An oxygen sensor needs a threaded seat on the sheet cone of an exhaust pipe. At that point the cone is 1.5 mm stainless 304 with an outside radius of 45.6 mm and a 20 mm hole, whose centre on the skin is the datum; the sensor's axis passes through it, leaning 17° from square along the cone. The sensor has an M18 x 1.5 thread, seals on a flat washer and reaches 25 to 28 mm past its seat. At least 10 mm of thread must hold it and 5 mm of its tip must stand in the gas, which is at 900 °C and 1 bar gauge. Make 400 a year.

The foot sets both the height and the lean, so the welder doesn't have to judge an angle. The boss is turned from 25 mm 304 bar, which leaves 3.5 mm round the thread, and tapped; then a saddle is milled across its foot at 17°.

The saddle's radius is 48 mm on a 45.6 mm skin. It bears along the crown, and opens by only about 0.1 mm at the sides, for the weld.

The seat stands 16 mm up the axis, or 17.6 mm from the gas with the wall included. The shortest sensor therefore reaches 7.4 mm into the stream. On the short side of the foot 12.7 mm of full thread remains. The top is flat for the washer, with 0.5 mm chamfers.

CAD program (OpenSCAD, mm):

```openscad
// Front bung. Its foot is a slanted saddle, which sets its height and lean on the cone.

$fn = 96;

BEVEL = 0.5;
BUNG_D = 25;
SENSOR_THREAD = 18;
FRONT_BUNG_H = 16;
FRONT_BUNG_LEAN = 17;
SADDLE_R = 48;

module saddle() {
    rotate([0, -FRONT_BUNG_LEAN, 0])
        translate([0, 0, -SADDLE_R])
            rotate([0, 90, 0])
                cylinder(r = SADDLE_R, h = 2 * BUNG_D, center = true, $fn = 360);
}

module bung() {
    rotate_extrude()
        polygon([
            [SENSOR_THREAD / 2, -FRONT_BUNG_H],
            [BUNG_D / 2, -FRONT_BUNG_H],
            [BUNG_D / 2, FRONT_BUNG_H - BEVEL],
            [BUNG_D / 2 - BEVEL, FRONT_BUNG_H],
            [SENSOR_THREAD / 2 + BEVEL, FRONT_BUNG_H],
            [SENSOR_THREAD / 2, FRONT_BUNG_H - BEVEL]
        ]);
}

difference() {
    bung();
    saddle();
}
```
